Please design the cover for the top of a palletizer's hoist column. Inside, a chain runs over a sprocket and must be kept from dust and fingers. Fitters take the cover off to reach it.

The column is 500 mm deep and 200 mm wide. Take its shoulder as datum: from there both upper edges slope inward at 45° to a flat top, 280 mm long and 110 mm higher. The two 200 mm wide sides below the shoulder have M6 threads, 40 mm down and 60 mm either side of the middle. The column's other two sides are already closed up to the top. The chain stays 47 mm below the flat top.

The cover carries no load. The columns are welded and painted, so expect a millimetre or so of error. Sixty are needed a year.

Nothing loads this cover, so it only has to follow the column's outline and come off easily. One strip of 3 mm S235, cut flat and folded four times at 45°, gives the top, two slopes and two skirts. The ends stay open because the column's own sides close them, so there is no welding.

The strip is 200 mm wide, the same as the column. Inside, the top clears the column by 1 mm and the slopes by about 2 mm, so the skirts locate the cover and weld spatter or paint on the slopes does not lift it. The skirts reach 60 mm below the shoulder, 20 mm past the screws.

Four 7.5 mm holes take M6 screws with 1.5 mm of play, which absorbs errors in the places of holes and threads. It does not help with the column's depth: the skirts stand 500 mm apart inside, the same as the column, with no clearance. On a column 1 mm too deep they spring apart, which takes about 20 N at the shoulder, so the cover still goes on and comes off by hand.

CAD program (OpenSCAD, mm):

```openscad
// Column cap.
//
// The origin is in the middle of the column, level with its shoulder. y points up, and z runs along the 200 mm width.

$fn = 96;
eps = 0.1;

SIDES = [-1, 1];
COLUMN_IN = 890;
COLUMN_OUT = 1090;
COLUMN_D = 500;
COLUMN_CHAMFER = 110;
CAP_T = 3;
CAP_R = 4;  // inside radius of the bends
CAP_SKIRT = 60;
CAP_HALF = COLUMN_D / 2 + CAP_T;
CAP_SCREW_Z = -40;
CAP_SCREWS = 120;
CAP_SCREW_D = 7.5;
CAP_WIDTH = COLUMN_OUT - COLUMN_IN;  // length of the bends
CAP_TRIM = 3 * (CAP_R + CAP_T);  // extra skirt, cut off to leave square ends

// The outside corners of the folded sheet, with the skirt left long.
module cap_outline() {
    polygon([
        [CAP_HALF, -CAP_SKIRT - CAP_TRIM],
        [CAP_HALF, 4],
        [CAP_HALF - COLUMN_CHAMFER, COLUMN_CHAMFER + 4],
        [COLUMN_CHAMFER - CAP_HALF, COLUMN_CHAMFER + 4],
        [-CAP_HALF, 4],
        [-CAP_HALF, -CAP_SKIRT - CAP_TRIM]
    ]);
}

// The folded sheet, seen along its bends.
module fold_profile() {
    difference() {
        offset(r = CAP_R + CAP_T) offset(delta = -CAP_R - CAP_T) cap_outline();
        offset(r = CAP_R) offset(delta = -CAP_R - CAP_T) cap_outline();
        translate([-CAP_HALF - eps, -CAP_SKIRT - CAP_TRIM - eps])
            square([2 * (CAP_HALF + eps), CAP_TRIM + eps]);
    }
}

module head_cap_holes() {
    for (a = SIDES, b = SIDES)
        translate([a * (CAP_HALF + eps), CAP_SCREW_Z, b * CAP_SCREWS / 2])
            rotate([0, -90 * a, 0])
                cylinder(d = CAP_SCREW_D, h = CAP_T + 2 * eps);
}

difference() {
    linear_extrude(height = CAP_WIDTH, center = true) fold_profile();
    head_cap_holes();
}
```
